Design the fixed axle of a hub-motor wheel. The wheel turns round it; the axle holds the stator still and leads its wires out. Measure along the axle from the tyre's middle, outward positive.

- Two 6002 bearings (15 × 32 × 9 mm) have their inner rings at −19 to −10 and at 8 to 17.
- The stator carrier sits from −8 to 6.5. Its 18 mm H7 bore has a flat 8 mm below the axis, and it is pressed on. A channel above the axle, from −1 outward, brings the wires in.
- The suspension arm and its clamp grip from −69 to −49. Their seat is 15 mm wide and 12 mm high.
- A bought rubber bush for a 7.5 mm hole closes the inner end round the 4 mm wire bundle.

The wheel carries 281 N at the tyre's middle, with shocks at door sills, and 15 N m peak torque. If the clamp slackens, the axle must still stay in. Indoor use, mopped floors; 4,000 a year.

The load bends the axle most at the arm's face: 281 N × 49 mm = 13.8 N m. With 12 mm flats and a 7.5 mm bore the section modulus there is about 254 mm³, so the stress is 54 MPa. 42CrMo4 leaves a wide reserve for sills. The part is turned, its flats and wire slot are milled, and its seats are ground and blackened. A grinding wheel cannot cut a sharp corner between seat and collar; the radius it leaves would hold the stator carrier off the collar by about as much. So a relief groove 1 mm wide and 0.2 mm deep runs on each side of the collar.

A 20 mm collar from −10 to −8 locates the inner bearing on one side and the stator carrier on the other. The carrier's seat is 18.035 mm for a press fit, with a matching flat that takes the torque. It ends 0.2 mm short of the outer bearing, which is therefore not clamped sideways.

The 12 mm flats are 20.4 mm long and end in a shoulder on each side of the arm, so a slack axle cannot walk out.

The bore is blind and stops at 7. A 6 mm wide slot on the upper side, from −4 to 6, lets the wires in. Wires that bend over sharp edges can chafe through, so the slot's edges are rounded to 0.5 mm, inside the bore too; the bore runs 1 mm past the slot to leave room for that radius. The wires also bend over the edge where the carrier's channel meets its bore, at −1; the carrier's designer is asked to round that edge to 0.5 mm as well.

The part in CadQuery (millimetres):

```python
"""Axle. z runs outward from the tyre's middle; +y is up."""

import cadquery as cq

SIDES = (1, -1)
TRACK_X = 211
ARM_X, ARM_W = 152, 20
AXLE_D, AXLE_FLATS, AXLE_BORE = 15, 12, 7.5
AXLE_COLLAR = (20, 2)
BEARING, BEARING_Z = (15, 32, 9), (-19, 8)  # 6002
SPIDER_BORE = 18
LEAD_IN = 0.5
END_PLAY = 0.2
FLATS = (ARM_X - ARM_W / 2 - TRACK_X - END_PLAY, ARM_X + ARM_W / 2 - TRACK_X + END_PLAY)  # a shoulder at each end keeps the axle in arm and clamp
AXLE_END = ARM_X - ARM_W / 2 - TRACK_X - 4
STATOR_SEAT = SPIDER_BORE + 0.035  # s6
STATOR_FLAT, LEAD_SLOT, LEAD_SLOT_W = 8, (-4, 6), 6
SLOT_EDGE, BORE_END = 0.5, LEAD_SLOT[1] + 1  # the slot's edges are rounded for the wires, and the bore leaves room for that
RELIEF_W, RELIEF_DEPTH = 1, 0.2  # grooves beside the collar, where the grinding wheel runs out


def slab(x=(-50, 50), y=(-50, 50), z=(-100, 100)):
    return cq.Workplane("XY", origin=(x[0], y[0], z[0])).box(x[1] - x[0], y[1] - y[0], z[1] - z[0], centered=False)


def turned(points):
    """A solid of revolution from (radius, height) corners."""
    return cq.Workplane("XZ").polyline(points).close().revolve(360, (0, 0), (0, 1))


def axle_profile():
    r, seat, end = AXLE_D / 2, STATOR_SEAT / 2, BEARING_Z[1] + BEARING[2] + 1
    inner, outer = BEARING_Z[0] + BEARING[2], BEARING_Z[1] - END_PLAY
    collar, shoulder = AXLE_COLLAR[0] / 2, inner + AXLE_COLLAR[1]  # the stator carrier is pressed home on this shoulder
    return [(r - LEAD_IN, AXLE_END), (r, AXLE_END + LEAD_IN), (r, inner - RELIEF_W), (r - RELIEF_DEPTH, inner - RELIEF_W), (r - RELIEF_DEPTH, inner), (collar - LEAD_IN, inner), (collar, inner + LEAD_IN), (collar, shoulder),
            (seat - RELIEF_DEPTH, shoulder), (seat - RELIEF_DEPTH, shoulder + RELIEF_W), (seat, shoulder + RELIEF_W), (seat, outer - LEAD_IN), (seat - LEAD_IN, outer), (r, outer), (r, end - LEAD_IN), (r - LEAD_IN, end)]


flank = axle_profile()
axle = turned([(AXLE_BORE / 2, AXLE_END), *flank, (0, flank[-1][1]), (0, BORE_END), (AXLE_BORE / 2, BORE_END)])
for way in SIDES:
    axle = axle.cut(slab(y=sorted((way * AXLE_FLATS / 2, way * 20)), z=FLATS))
axle = axle.cut(slab(y=(-20, -STATOR_FLAT)))

lead_slot = (
    cq.Workplane(cq.Plane(origin=(0, 0, sum(LEAD_SLOT) / 2), xDir=(0, 0, 1), normal=(0, 1, 0)))
    .slot2D(LEAD_SLOT[1] - LEAD_SLOT[0], LEAD_SLOT_W)
    .extrude(12)
)
axle = (
    axle.cut(lead_slot)
    .edges(cq.selectors.BoxSelector((-5, 1, LEAD_SLOT[0] - 0.1), (5, 10, LEAD_SLOT[1] + 0.1)))
    .edges("not |Y")  # its outer and inner rims, not the lines that join them
    .fillet(SLOT_EDGE)
)

result = axle
```
